We bolt flat steel bars, 12 mm thick, under the frame of the microscope's floating table. The air springs push up on those bars. The frame itself is welded from steel tube, 80 mm wide with a 6 mm wall and 9 mm corner radii, and it needs 14 single screw points on its underside, so 140 a year.

At each point the bar has a 9 mm hole for an M8 x 20 screw from below, 35 mm in from the tube's outer face. The bar may hang 8 to 15 mm below the tube. In the worst case one spring's full 2 kN goes up through a single point. The springs stand under the bars along the front and rear tubes, 115 mm in from the tube's outer face, so they push 80 mm inside the line of screws. The screws come out again whenever the bars have to come off, so the threads must last.

Tapping the tube itself would give an M8 screw fewer than five turns in a 6 mm wall. So each point gets its own square of S235 plate, welded on and tapped right through.

At 10 mm thick, the plate takes the 8 mm of screw that passes the bar. That is 6.4 turns, and the tip stops 2 mm short of the tube.

The square is 70 mm wide with the thread at its centre. Since the hole is 35 mm in, the pad's edge comes flush with the tube's outer face, which makes it easy to set. The tube's rounded corner leaves a groove there for the seam. The spring's 2 kN acts 45 mm beyond the pad's inner edge, so the bar tips about that edge and pulls the screw with 2,000 x 45 / 35 = 2,570 N. If only half of the thread's 8 x 8 mm cylinder carries, the pad's thread sees 2,570 / 100 = 26 MPa in shear, and S235 bears about 135. The seam at the outer face is pulled with 2,000 x 45 / 70 = 1,290 N, which is 6 MPa on 70 mm of seam with a 3 mm throat.

It is laser-cut with 2 mm corner radii, tumbled to take off the burr, and painted with the frame.

The part in build123d (millimetres):

```python
"""Pad."""

import math
from build123d import *

PITCH = {3: 0.5, 4: 0.7, 5: 0.8, 6: 1, 8: 1.25, 10: 1.5, 12: 1.75, 16: 2, 18: 1}  # M18 is a fine thread
TAP_DRILL = {3: 2.5, 4: 3.3, 5: 4.2, 6: 5, 8: 6.8, 10: 8.5, 12: 10.2, 16: 14, 18: 17}
PAD = 70
PAD_T = 10


def drilled(places, diameter, depth):
    with Locations(*places):
        Cylinder(diameter / 2, depth, align=(Align.CENTER, Align.CENTER, Align.MAX), mode=Mode.SUBTRACT)


def tapped(places, size, depth, blind=False):
    drilled(places, size, depth)
    if blind:
        drilled(places, TAP_DRILL[size], depth + math.ceil(3 * PITCH[size]))


def slab(plane, width, depth, radius, height, at=((0, 0),), mode=Mode.ADD):
    """Rectangles with round corners, raised from a plane."""
    with BuildSketch(plane) as outline:
        with Locations(*at):
            if 2 * radius < min(width, depth):
                RectangleRounded(width, depth, radius)
            else:
                SlotOverall(max(width, depth), min(width, depth), rotation=90 * (depth > width))
    extrude(outline.sketch, amount=height, dir=plane.z_dir, mode=mode)


with BuildPart() as part:
    slab(Plane.XY, PAD, PAD, 2, PAD_T)
    tapped([Pos(0, 0, PAD_T)], 8, PAD_T)

result = part.part
```
